- Clear blue armour on the outer side of a toy robot's forearms, one on each arm: 200,000 a year.
- Measured from the elbow, down the forearm's axis.
- The forearm is the same in front and behind its seam. Its outer skin lies 24.5 from the axis at 48 down, 25 at 31 down and 21 at 15 down. It reaches 28, 29 and 24 to front and back there. Round the elbow a plate stands 1.2 proud of this skin; on the outer side it comes down to 10.
- Two holes in the seam, 4.2 across, at 23 and 41 down; the wall there is 2 thick.
- It must look like glass from a step away.
- The robot's elbows hit the floor first in many falls, and no sharp splinters may come off.

Clear and splinter-free in a fall points to polycarbonate; acrylic is as clear but cracks. It is moulded in a polished tool.

The cap is a 1.6 mm shell that follows the forearm 0.3 mm above its skin. It is 43 mm wide near the wrist and narrows towards the elbow, with rounded corners. A tab and a wedge stand 0.9 mm proud of it as ornament. The tab runs 6 mm past the shell's edge towards the elbow, and ends 1 mm short of the plate there.

Two 3.9 mm pegs reach to 22 mm from the forearm's axis, into the holes in the wall, and place the cap for cementing. They stand on its middle line. Solid pegs would be 4 mm thick at the root on a 1.6 mm wall that should carry no more than about 1 mm; they would leave sink marks in the polished face, and the cap wouldn't look like glass. So each peg has a bore of about 2.3 mm from its tip to the shell's inner face, which leaves it a wall of about 0.8 mm.

Since forearm and cap are both the same in front and behind, one piece turned round fits the other arm. One tool makes all 200,000. The gate lies on the edge, away from the polished face.

The part in FreeCAD (millimetres):

```python
"""Arm cap. Drawn about the elbow, along the forearm."""

import math
import FreeCAD as App
import Part
from FreeCAD import Vector

WALL, THIN = 2, 1.6  # the forearm's wall; the cap's
DRAFT = 1
SKIN_DRAFT = 2
STATIONS = 22
PEG_D, PEG_BORE = 4, 2.2  # bored, so that the pegs don't sink the polished face
FRONT = -1
BACK = 1


def tan(degrees):
    return math.tan(math.radians(degrees))


def other(points):
    return [(-p[0], *p[1:]) for p in points]


def both(*half):
    """A symmetric outline from its right half."""
    return list(half) + other([p for p in reversed(half) if p[0]])


def sewn(faces):
    """A solid from the faces that enclose it."""
    skin = Part.makeCompound(faces)
    skin.sewShape()
    return Part.Solid(skin.Shells[0])


def corners(points, level, grow):
    """Each corner of a convex outline that is grown all round: where it begins, where it ends and, if it is rounded, its centre."""
    ps = [Vector(level, p[0], p[1]) for p in points]
    out = []
    for k, p in enumerate(ps):
        a, b = (ps[k - 1] - p).normalize(), (ps[(k + 1) % len(ps)] - p).normalize()
        half = a.getAngle(b) / 2
        r = points[k][2] if len(points[k]) > 2 else 0
        inward = (a + b).normalize() * (1 / math.sin(half))
        tip, reach = p - inward * grow, (r + grow) / math.tan(half) if r else 0
        out.append((tip + a * reach, tip + b * reach, p + inward * r if r else None))
    return out


def outline(cs):
    """A face of straight lines across X, with its rounded corners."""
    edges = []
    for k, (a, b, c) in enumerate(cs):
        edges.append(Part.makeLine(cs[k - 1][1], a))
        if c is not None:
            middle = c + (a + b - c * 2).normalize() * (a - c).Length
            edges.append(Part.Arc(a, middle, b).toShape())
    return Part.Face(Part.Wire(edges))


def pad(points, root, tip, grow=0):
    """An outline extruded along X from root to tip, narrowing by the draft; corners are rounded by their own radius, as (y, z, r)."""
    low = corners(points, root, grow)
    high = corners(points, tip, grow - abs(tip - root) * tan(DRAFT))
    faces = [outline(low), outline(high)]
    for k, (a, b, c) in enumerate(low):
        faces.append(Part.Face(Part.makePolygon([low[k - 1][1], a, high[k][0], high[k - 1][1], low[k - 1][1]])))
        if c is not None:
            angle = math.degrees((a - c).getAngle(b - c))
            faces.append(Part.makeLine(a, high[k][0]).revolve(c, Vector(1, 0, 0), angle))
    return sewn(faces)


def post(at, tip, root, d):
    """A drafted post or core pin along X, d across at its tip."""
    height = abs(root - tip)
    return Part.makeCone(d / 2, d / 2 + height * tan(DRAFT), height, Vector(tip, *at), Vector(root - tip, 0, 0))


def faired(rows, count):
    """Rows at even steps, on curves that pass through the given ones and never overshoot them."""
    steps = [math.hypot(b[0] - a[0], max(abs(v - u) for u, v in zip(a[1:-1], b[1:-1]))) for a, b in zip(rows, rows[1:])]
    rates = [[(v - u) / h for u, v in zip(a, b)] for a, b, h in zip(rows, rows[1:], steps)]
    slopes = [rates[0], *([2 * p * q / (p + q) if p * q > 0 else 0 for p, q in zip(a, b)] for a, b in zip(rates, rates[1:])), rates[-1]]
    out = []
    for i in range(count):
        s, k = i * sum(steps) / (count - 1), 0
        while k < len(steps) - 1 and s > steps[k]:
            s, k = s - steps[k], k + 1
        t, h = s / steps[k], steps[k]
        out.append([(1 + 2 * t) * (1 - t) ** 2 * a + t * (1 - t) ** 2 * h * p + t * t * (3 - 2 * t) * b + t * t * (t - 1) * h * q
                    for a, b, p, q in zip(rows[k], rows[k + 1], slopes[k], slopes[k + 1])])
    return out


def stations(rows, inset):
    """The sections of the face that lies over the skin; inset is negative."""
    fine, out = faired(rows, 600), []
    for r in faired(rows, 60 if abs(inset) >= WALL - 0.2 else STATIONS):
        s = r[0] + inset * (1 - 2 * (r[0] - rows[0][0]) / (rows[-1][0] - rows[0][0]))
        near = [(f, math.sqrt(max(inset ** 2 - (f[0] - s) ** 2, 0))) for f in fine if abs(f[0] - s) <= abs(inset) + 1e-6]
        out.append((s, max(f[1] + d for f, d in near), max(f[2] + d for f, d in near), r[3]))
    return faired(out, STATIONS) if len(out) > STATIONS else out


def sections(rows, way, inset):
    """Half sections through rows: (place along Z, half width, half depth, fullness).
    A fullness of 0.55 gives an ellipse, 1 a rounded square. The sides lean in by the draft, the ends by half of it."""
    table, curves = stations(rows, inset), []
    for k, (s, half, high, full) in enumerate(table):
        p, q = table[max(k - 1, 0)], table[min(k + 1, STATIONS - 1)]
        steep = min(math.hypot(1, abs(q[1] - p[1]) / (q[0] - p[0])), 3)
        waist = half - tan(SKIN_DRAFT) * steep * full * high
        tilt = tan(SKIN_DRAFT / 2) * (1 - 2 * (s - table[0][0]) / (table[-1][0] - table[0][0]))
        side = [(half, 0), (waist, full * high), (full * waist, high)]
        poles = [Vector(v, way * w, s + tilt * w) for v, w in side + other(side[::-1])]
        curve = Part.BSplineCurve()
        curve.buildFromPolesMultsKnots(poles[::way], [4, 2, 4], [0, 1, 2], False, 3)
        curves.append(curve.toShape())
    return curves


def whole(rows, inset):
    """Front and back of a sculpted body in one."""
    wires = [Part.Wire(list(halves)) for halves in zip(sections(rows, FRONT, inset), sections(rows, BACK, inset))]
    shell = Part.makeLoft(wires, False, False, False, 8)
    faces = list(shell.Faces)
    # the two ends, each closed across its chord
    for e in shell.Edges:
        p, q = e.Vertexes[0].Point, e.Vertexes[-1].Point
        if abs(p.z - q.z) < 1e-3:
            faces.append(Part.Face(Part.Wire([e, Part.makeLine(p, q)])))
    return sewn(faces)


FOREARM = ((-66, 18, 19.5, 0.64), (-62, 21.5, 23.5, 0.64), (-48, 24.5, 28, 0.62), (-31, 25, 29, 0.6), (-15, 21, 24, 0.58), (-5, 14, 16, 0.56), (0, 6, 7, 0.56))
CAP, CAP_TAB = both((21.5, -47, 2), (21.5, -35, 14), (11, -17, 10)), both((5, -19), (5, -11))
CAP_KEY, CAP_PEGS = both((5, -47), (4, -36)), [(0, -41), (0, -23)]


def cap_body(inset):
    return whole(FOREARM, -0.3 - THIN + inset)


cap = cap_body(0).common(pad(CAP, 5, 35))
raised = cap_body(-0.9)
cap = cap.fuse([raised.common(pad(CAP_TAB, 12, 35)), raised.common(pad(CAP_KEY, 15, 35, -0.6))]).removeSplitter()
cap = cap.cut(cap_body(THIN))
core = cap_body(THIN / 2)
pegs = [core.common(post(p, 22, 35, PEG_D - 0.1).cut(post(p, 27, 22, PEG_BORE))) for p in CAP_PEGS]
cap = cap.fuse(pegs).removeSplitter()  # the shell closes the bores

result = cap
Part.show(result)
```
